The right-hand edge of a simulator's raised deck has to be closed, so that nobody sees or catches a foot on the steel frame beneath.

- The straight edge is 812 mm long on the outside.
- At the rear it meets the next edge board at a right angle. At the front the deck's outline turns inward by 30°. Both corners should close without showing end grain.
- The deck panels are 18 mm thick. Their edge lies 9 mm inside the outer face, and their top must be flush with the board's.
- The steel frame's underside is 93 mm below the deck's top. Its nearest rib ends 20 mm inside the outer face.
- It bears no load but a kick, and it moves with the deck, so it should be light.
- Three a year, painted, indoors.

Nothing rests on this board, so it can be light and cheap: an 18 mm strip of birch plywood, sawn and routed. It leaves 2 mm to the nearest rib. At 93 mm it is just high enough to hide the frame.

A rebate along the inner top edge, 9 mm wide and 18 mm deep, takes the deck panel. The panel lies flush in it and gives two faces for glue, so no screw shows on the outside. The other 9 mm of thickness stands outside the panel and covers its edge.

The ends are mitred at half of each corner's turn: 45° at the rear and 15° at the front. Each joint then meets in a line at the corner, and no end grain is seen.

The model, in CadQuery:

```python
"""Right skirt."""

import math
import cadquery as cq

DECK_BOTTOM = 1034
PLY = 18
REBATE = PLY / 2
DECK_TOP, DECK_HALF, DECK_REAR, DECK_KNEE, DECK_FRONT, DECK_BEVEL = 1127, 980, -1327, -515, 515, 30


def both(points):
    """The points and their mirror images across X, in order round an outline."""
    return [*points, *((-x, y) for x, y in reversed(points))]


DECK_OUTLINE = both([(DECK_HALF, DECK_REAR), (DECK_HALF, DECK_KNEE), (DECK_HALF - (DECK_FRONT - DECK_KNEE) * math.tan(math.radians(DECK_BEVEL)), DECK_FRONT)])


def edge_of(outline, k):
    """Length and the two mitres (in radians) of the board that stands on the k-th edge of an outline."""
    before, a, b, after = (cq.Vector(*outline[(k + n) % len(outline)]) for n in (-1, 0, 1, 2))
    return (b - a).Length, (a - before).getAngle(b - a) / 2, (b - a).getAngle(after - b) / 2


def rebated_board(length, start, end, height):
    """It runs along X with its outer face on y = 0; a panel lies in the rebate along its top."""
    rebate = cq.Workplane("XY").box(length, REBATE, PLY, centered=False).translate((0, PLY - REBATE, height - PLY))
    return (
        cq.Workplane("XY")
        .polyline([(0, 0), (length, 0), (length - PLY * math.tan(end), PLY), (PLY * math.tan(start), PLY)])
        .close()
        .extrude(height)
        .cut(rebate)
    )


def skirt_sizes(k):
    return (*edge_of(DECK_OUTLINE, k), DECK_TOP - DECK_BOTTOM)


k = 0

result = rebated_board(*skirt_sizes(k))
```
